Two hydraulic buffers stand back to back under a robot carriage, one for each end of the track. This part holds such a pair.

- Buffers: body 45 mm across, with a threaded stud M24 × 2, 30 mm long, behind a flat shoulder.
- Both lie on one axis along the track, 69 mm below the carriage plate; their shoulders are 80 mm apart.
- A crash puts 25 kN on one buffer, along its axis.
- The plate above is weldable steel, 30 mm thick.
- The track beam's top lies 100 mm below the plate.
- A spent buffer must unscrew from its own end.
- 80 a year.

I use a plain block of S355 flat bar, sawn to 70 × 80 × 92 mm and welded under the plate. It reaches 23 mm below the buffer axis, just enough to back the whole 45 mm shoulder, and clears the beam by 8 mm.

One hole runs right through, tapped M24 × 2 from both ends. The two studs fill 60 of its 80 mm, so they never meet. In a crash the shoulder presses on the block's face and the thread carries almost nothing.

The force acts 69 mm below the weld: 25 kN × 69 mm = 1.7 kN m. Over a root of 70 × 80 mm that is 23 MPa, so the block needs no ribs.

CAD program (CadQuery, mm):

```python
"""Buffer seat. The origin lies on the buffers' axis, midway between their shoulders; y runs along the track, z up.
BUFFER_Z and CAR_Z are the heights of that axis and of the plate's underside above the floor."""

import cadquery as cq

BUFFER_Z = 381
CAR_Z = 450
BUFFER_SEAT_L = 80

seat = (
    cq.Workplane("XZ")
    .moveTo(0, (CAR_Z - BUFFER_Z - 23) / 2)
    .rect(70, CAR_Z - BUFFER_Z + 23)
    .moveTo(0, 0)
    .circle(24 / 2)  # M24 x 2
    .extrude(BUFFER_SEAT_L / 2, both=True)
)

result = seat
```
